- The soft end of a robot digit. It grips objects of any shape from any side and cushions knocks against tables.
- 400 a year, plus spares, since tips wear out on hired hands.
- Inside it is a metal core, 15 mm across and 22 long, with a hemispherical end. Two grooves run round it, 3 wide and 1.5 deep, starting 3 and 9 mm from its base. The core's pilot, 8 mm across, must stay bare below the base.
- The base stands on a flat metal face, 27.5 × 19.6, and may overhang it.
- Digit width is 27.5 mm; the tip must not be wider, as neighbouring fingers pass each other.
- Presses with up to 23 N, and holds 4.4 N sideways for seconds.
- Dry rooms, skin contact, dust.

Grip and cushioning call for a thick, soft skin, and people will touch it, so I choose silicone. It is pressed in a mould round the core, which stands on its bare pilot in the lower half. A separate cap pulled over the core could roll off, and glue holds poorly on silicone.

The outside is a plain cylinder of 26 mm with a hemispherical end, so the pad is the same whichever way the digit meets an object. It stays within the digit's 27.5 mm. At 27.3 mm long it leaves 5.3 mm of rubber over the core's end, and 5.5 mm at the sides: nearly even all round, so it cures and gives evenly.

The silicone fills both grooves and forms two rings, 1.5 mm deep, that lock the skin on when an object drags it along the digit. They don't stop it from turning, as core and grooves are round: 4.4 N sideways on the pad, 13 mm from the axis, twists the skin with 57 Nmm. So the core's sides and dome are degreased and coated with a primer for silicone before moulding, and the skin bonds to them as it cures. On the core's ungrooved sides alone, 8.5 mm of length, that twist asks only 0.02 N/mm² of the bond. The base is flat and flush with the core's, so that the metal core seats squarely on the digit.

The model, in OpenSCAD:

```openscad
// Fingertip.

$fn = 96;

TIP_D = 26;
TIP_LENGTH = 27.3;
CORE_D = 15;
CORE_LENGTH = 22;
CORE_GROOVES = [3, 9];
GROOVE_W = 3;
GROOVE_DEPTH = 1.5;
eps = 0.01;

// Revolves a profile that ends in a hemisphere.
module domed(d, length, lower) {
    steps = $fn / 4;
    rotate_extrude()
        polygon(concat(
            lower,
            [for (i = [0:steps])
                let (a = 90 * i / steps)
                [d / 2 * cos(a), length - d / 2 + d / 2 * sin(a)]]
        ));
}

CORE_SIDE = [
    for (z = CORE_GROOVES)
        for (p = [[0, 0], [GROOVE_DEPTH, 0], [GROOVE_DEPTH, GROOVE_W], [0, GROOVE_W]])
            [CORE_D / 2 - p[0], z + p[1]]
];

module tip_core_blank() {
    domed(CORE_D, CORE_LENGTH, concat([[0, -eps], [CORE_D / 2, -eps]], CORE_SIDE));
}

module tip_shape() {
    domed(TIP_D, TIP_LENGTH, [[0, 0], [TIP_D / 2, 0]]);
}

difference() {
    tip_shape();
    tip_core_blank();
}
```
